Please design the tray for the electronics in a mobile robot's tail. Zero is the centreline, midway between its two supports, at their top faces. The supports have M5 threads at ±120 across and 73 mm ahead and behind. Their top faces reach from 55 to 82 mm ahead and behind. The front one also has two 10 mm through holes as room for nuts under the tray, 70 mm ahead and 13 and 65 mm left of the centreline.

It carries three voltage converters (two 64 x 60, one 44 x 60, screws 70 apart), a fuse holder (24 x 42, screws 52 apart) and a 150 x 60 circuit board on six M3 spacers.

Users also reach through a window in the shell, 184 wide and 76 high, centred 39 up and 181 behind zero. Behind it they need five data ports, a charge socket and a key switch, all with M22 bodies and 28 mm flanges, and a breaker with two screws 52 apart. Plugging in pushes with about 50 N.

Steel bridges stand at ±160. Wiring is done on the bench. One per robot, 50 a year.

One piece that holds both the electronics and the ports can be wired on the bench and then dropped in. So the tray is a flat of 260 x 239 mm with its rear edge bent up, laser-cut from 3 mm 5052 with a 4 mm bend radius that doesn't crack it. The width leaves 30 mm to the bridges.

The upstand's face lies 157 mm behind zero, so the port flanges stay about 20 mm inside the shell. Five ports sit in a row 57 mm up, 35 apart, which leaves 7 mm between flanges. Charge socket, breaker and key switch form a second row at 26 mm. All of them lie within the window.

A 50 N push on the upper row bends the foot with 2.7 N m, about 7 MPa. The units get pressed-in M4 nuts, so their screws go in from above; the board's spacers go into M3 threads in the sheet. The fuse holder's two nuts lie over the front support and hang in its 10 mm holes, so the tray lies flat. The upstand's top corners are rounded to 15 mm.

The model, in build123d:

```python
"""Rear tray. Carries the converters and the board; its upstand holds the ports, the breaker, the charge socket and the brake release (the key switch) behind the shell's window.

The origin here is on the floor, 295 mm ahead of the brief's zero and 121 mm below it; x is right, y forward and z up.
"""

from build123d import *

SIDES = (1, -1)  # right and left, or front and rear
CLEAR = {3: 3.4, 4: 4.5, 5: 5.5, 6: 6.6, 8: 9, 10: 11}  # clearance holes, ISO 273
CLINCH_HOLE = {4: 5.4, 5: 6.4, 6: 8.7}  # for self-clinching nuts
ALU_BEND = 4
STOP_HOLE = 22.3
FLOOR_T = 2
FLOOR_Z = 47
FLOOR_TOP = FLOOR_Z + FLOOR_T
SIDE_TOP = 227
BATTERY = (306, 256, 150)
BATTERY_Y = 187
BATTERY_PLAY = 2
BATTERY_Z = FLOOR_Z + 5
BATTERY_TOP, BATTERY_BAY = BATTERY_Z + BATTERY[2], BATTERY[1] / 2 + BATTERY_PLAY
STRAP_HOLE = BATTERY_BAY + 16
ROCKER_BAY = 55
ROCKER_WALL_TOP = 121
OMNI_Y = 295
BASE_T = 8
BASE_Z = SIDE_TOP + BASE_T
TRAY_T, EAR, EAR_T = 3, 10, 3
POWER_Y = -128
REAR_TRAY_W, PORT_Y, PORT_Z, BREAKER_Z = 260, -452, 178, 147
REAR_TRAY_HOLES = [(u * 120, -OMNI_Y + v * (ROCKER_BAY + 18)) for u in SIDES for v in SIDES]
PORTS = {"USB port": (-70, -35), "Video port": (0,), "Ethernet port": (35, 70)}
SERVICE_PORTS = {"Charge socket": (62, BREAKER_Z), "Brake release": (-62, BREAKER_Z)}
BREAKER_HOLES = [(-26, 0), (26, 0)]
FRONT_SPACER = 25
POWER_Z, REAR_Z, FRONT_Z = FLOOR_TOP + TRAY_T, ROCKER_WALL_TOP + TRAY_T, FLOOR_TOP + FRONT_SPACER + TRAY_T
UNITS = {  # size, height of its seat, and (x, y, turn) of each copy
    "Servo drive": ((38, 110, 80), POWER_Z, [(105, POWER_Y, 0), (-105, POWER_Y, 0)]),
    "Lift drive": ((28, 110, 65), POWER_Z, [(-62, POWER_Y, 0)]),
    "Contactor": ((40, 42, 55), POWER_Z, [(10, POWER_Y - 34, 0), (10, POWER_Y + 34, 0)]),
    "Precharge relay": ((24, 42, 30), POWER_Z, [(-28, POWER_Y + 34, 0)]),
    "Charge relay": ((28, 42, 35), POWER_Z, [(-28, POWER_Y - 34, 0)]),
    "Power block": ((34, 110, 30), POWER_Z, [(58, POWER_Y, 0)]),
    "Main fuse": ((24, 42, 22), BATTERY_TOP, [(-80, BATTERY_Y - STRAP_HOLE, 90)]),
    "Charge fuse": ((24, 42, 22), REAR_Z, [(-39, -225, 90)]),
    "Converter 24 V": ((64, 60, 28), REAR_Z, [(-78, -290, 0)]),
    "Converter 12 V": ((64, 60, 28), REAR_Z, [(0, -290, 0)]),
    "Converter 5 V": ((44, 60, 22), REAR_Z, [(78, -290, 0)]),
    "Computer": ((98, 150, 55), FRONT_Z, [(-72, 377, 90)]),
    "Router": ((56, 74, 26), FRONT_Z, [(50, 375, 0)]),
    "Inertial sensor": ((30, 36, 14), BASE_Z, [(0, 15, 0)]),
}
BOARD_AT = (0, -365)
BOARD_HOLES = [(x, v * 25) for x in (-70, 0, 70) for v in SIDES]
CUT = Mode.SUBTRACT


def about(centre, points):
    return [(centre[0] + x, centre[1] + y) for x, y in points]


def barrel(d, z0, z1, points=((0, 0),), plane=Plane.XY, mode=Mode.ADD):
    """Cylinders square to a plane, from z0 to z1 above it."""
    with Locations(*[plane.location * Pos(x, y, (z0 + z1) / 2) for x, y in points]):
        Cylinder(d / 2, abs(z1 - z0), mode=mode)


def bore(d, z0, z1, points=((0, 0),), plane=Plane.XY):
    barrel(d, z0, z1, points, plane, CUT)


def folded(plane, t, *line, r=None):
    """The section of a sheet along its middle line, bent to an inside radius of r, or else of t."""
    points = [Vector(p) for p in line]
    ways = [(b - a).normalized() for a, b in zip(points, points[1:])]
    turns = list(zip(ways[:1] + ways, ways + ways[-1:]))
    shifts = [Vector(-a.Y - b.Y, a.X + b.X) * (t / 2 / (1 + a.dot(b))) for a, b in turns]
    with BuildSketch(plane) as section:
        with BuildLine():
            Polyline([p + s for p, s in zip(points, shifts)] + [p - s for p, s in zip(points, shifts)][::-1], close=True)
        make_face()
        for p, s, (a, b) in list(zip(points, shifts, turns))[1:-1]:
            inward = s if a.cross(b).Z > 0 else -s
            fillet(section.vertices().sort_by_distance(p + inward)[0], r or t)
            fillet(section.vertices().sort_by_distance(p - inward)[0], (r or t) + t)
    return section.sketch


def rounded(plane, w, h, r, points=((0, 0),)):
    with BuildSketch(plane) as outline:
        with Locations(*points):
            if 2 * r < min(w, h):
                RectangleRounded(w, h, r)
            else:
                SlotOverall(max(w, h), min(w, h), rotation=90 * (h > w))
    return outline.sketch


def slab(w, h, r, z0, z1, points=((0, 0),), plane=Plane.XY, mode=Mode.ADD):
    """Rounded rectangles on a plane, from z0 to z1 above it."""
    extrude(rounded(plane.offset(z0), w, h, r, points), z1 - z0, dir=plane.z_dir, mode=mode)


def unit_places(name):
    _, z, copies = UNITS[name]
    return [Pos(x, y, z) * Rot(Z=turn) for x, y, turn in copies]


def ear_holes(size):
    return [(0, v * (size[1] + EAR) / 2) for v in SIDES]


def unit_screws(z):
    """The screw places of all units that sit at this height."""
    return [place * Pos(x, y, EAR_T) for name, (size, seat, _) in UNITS.items() if seat == z for place in unit_places(name) for x, y in ear_holes(size)]


def in_plan(places):
    return [(p.position.X, p.position.Y) for p in places]


PORT_WALL = Plane((0, PORT_Y, 0), (1, 0, 0), (0, -1, 0))

t, span = TRAY_T, (ROCKER_WALL_TOP, REAR_Z)
with BuildPart() as tray:
    extrude(folded(Plane.YZ, t, (-OMNI_Y + ROCKER_BAY + 27, REAR_Z - t / 2), (PORT_Y + t / 2, REAR_Z - t / 2), (PORT_Y + t / 2, PORT_Z + 22), r=ALU_BEND), REAR_TRAY_W / 2, both=True)
    fillet(tray.edges().filter_by(Axis.Y).group_by(Axis.Z)[-1], 15)
    bore(CLEAR[5], *span, REAR_TRAY_HOLES)
    bore(CLINCH_HOLE[4], *span, in_plan(unit_screws(REAR_Z)))
    bore(3, *span, about(BOARD_AT, BOARD_HOLES))
    bore(STOP_HOLE, -t, 0, [(x, PORT_Z) for xs in PORTS.values() for x in xs] + list(SERVICE_PORTS.values()), PORT_WALL)
    slab(24, 11, 2, -t, 0, [(0, BREAKER_Z)], PORT_WALL, CUT)
    bore(CLEAR[3], -t, 0, about((0, BREAKER_Z), BREAKER_HOLES), PORT_WALL)

result = tray.part
```
